Travel of a quarter-turn actuator ends when this cam, turning with the pinion, meets one of two M8 screws. The pinion offers a square of 20.94 mm with 4.5 mm corner radii, from 27 to 35 mm above the axis of the 83 mm cylinder that crosses it; the screws lie 32 mm above that axis, parallel to each other and 15 mm either side of the pinion's axis, with flat tips of 6.8 mm standing 14 mm short of it at 0 and 90 degrees and adjustable by 1.3 mm each way. Air at 8 bar leaves 68 N m at the open stop, the pinion enters from below through a 38 mm bore, and 3,000 cams a year must last a million cycles.

Every feature runs straight through the thickness, so the cam is cut from 8 mm C45 plate. Its square is broached and only the two stop faces are ground.

Those faces stand at right angles, 14 mm from the axis, which gives 90 degrees between the screws. At the open stop the face sees 68 / 0.015 = 4.5 kN. The face covers about 26 mm² of the screw's tip, so the pressure is about 170 MPa, which is why it is steel.

The rim's radius is 21.5 mm. At the cam's top the cylinder is only 22.3 mm from the pinion's axis, so there is little more to gain. The cam is then 43 mm across and can't pass the 38 mm bore on the pinion. It goes in first through the cylinder, and the pinion enters its square from below.

The corner between the stop faces would reach 19.8 mm and strike the screws as it swings past. Rounded to 17 mm, it clears them by 0.2 mm even when they are set fully inward.

CAD program (CadQuery, mm):

```python
"""Stop cam. The pinion's axis is z; z = 0 is the cam's underside, 27 mm above the cylinder's axis."""

from math import hypot, sqrt
import cadquery as cq

CAM_T, CAM_R, CAM_HEEL, CAM_FLAT, CAM_SQUARE, CAM_CORNER = 8, 21.5, 17, 14, 21, 4.5

flat_end = sqrt(CAM_R ** 2 - CAM_FLAT ** 2)
heel_fillet = (hypot(CAM_FLAT, CAM_FLAT) - CAM_HEEL) / (2 ** 0.5 - 1)

cam = (
    cq.Workplane("XY")
    .moveTo(-CAM_FLAT, flat_end)
    .threePointArc((CAM_R / sqrt(2), CAM_R / sqrt(2)), (flat_end, -CAM_FLAT))
    .lineTo(-CAM_FLAT, -CAM_FLAT)
    .close()
    .extrude(CAM_T)
    .edges("|Z")
    .edges("<(1,1,0)")
    .fillet(heel_fillet)
)

square = (
    cq.Workplane("XY")
    .rect(CAM_SQUARE, CAM_SQUARE)
    .extrude(CAM_T)
    .edges("|Z")
    .fillet(CAM_CORNER)
)

result = cam.cut(square)
```
